The three 400 V windings of an oil-filled 750 kVA transformer meet at a star point. This part joins their three upright copper leads there.

- Each lead is 50 mm wide and 10 mm thick. Their flat rear faces lie in one plane.
- From the middle of the left lead, the other two stand at 410 and 820 mm.
- The leads' rear faces are free over a height of 120 mm, between the tops of the phase bars and a bend in the right-hand lead.
- The earthed tank wall is 33.5 mm behind those faces.
- Current is 1,083 A continuous, and 24 kA in a short circuit.
- It works under mineral oil at up to about 96 °C. The joints are made before the core goes into the tank and are not undone in service.
- 200 are needed a year, one for each transformer.

All three leads present flat faces in one plane, so a straight length of copper bar is enough. It is sawn to 870 mm, which is 820 between the outer leads plus one lead's width of 50. The program centres it on the core, 32 mm too far left, so it laps only 18 mm of the right-hand lead; it must move right to cover all three.

The section is 50 × 10 mm, like the leads. At full load it carries 1,083/500 = 2.2 A/mm². In a short circuit 24,000/500 = 48 A/mm² heats it by about 0.0064 × 48² = 15 K a second.

The joints are never undone, so I braze them. The bar then needs no holes, its whole section carries current, and no bolt can work loose under oil. Lying flat against the leads, it takes 10 of the 33.5 mm behind them and leaves 23.5 mm of oil to the earthed wall.

ETP copper is chosen for its conductivity. It stays bare, because the oil keeps air from it.

The model, in build123d:

```python
"""Star bar."""

from build123d import *

LIMB_PITCH = 410
BAR_W = 50
BAR_T = 10
CUT = Mode.SUBTRACT
THROUGH = (-4000, 4000)
XY = Plane.XY
CENTRE = [(0, 0)]


def about(size, middle=0):
    return middle - size / 2, middle + size / 2


def mid(span):
    return (span[0] + span[1]) / 2


def raise_sketch(sketch, span, plane, mode):
    extrude(plane.offset(min(span)) * sketch, abs(span[1] - span[0]), dir=plane.z_dir, mode=mode)


def block(xs, ys, zs, r=0, at=CENTRE, plane=XY, mode=Mode.ADD):
    with BuildSketch() as outline:
        with Locations(*[(x + mid(xs), y + mid(ys)) for x, y in at]):
            size = abs(xs[1] - xs[0]), abs(ys[1] - ys[0])
            RectangleRounded(*size, r) if r else Rectangle(*size)
    raise_sketch(outline.sketch, zs, plane, mode)


def rounds(d, span, at=CENTRE, plane=XY, mode=Mode.ADD):
    with BuildSketch() as circles:
        with Locations(*at):
            Circle(d / 2)
    raise_sketch(circles.sketch, span, plane, mode)


def holes(d, at=CENTRE, span=THROUGH, plane=XY):
    rounds(d, span, at, plane, CUT)


wide = 2 * LIMB_PITCH + BAR_W
high = BAR_W
thick = BAR_T
hole = 0
at = CENTRE
r = 0

with BuildPart() as plate:
    block(about(wide), about(high), (0, thick), r)
    if hole:
        holes(hole, at)

result = plate.part
```
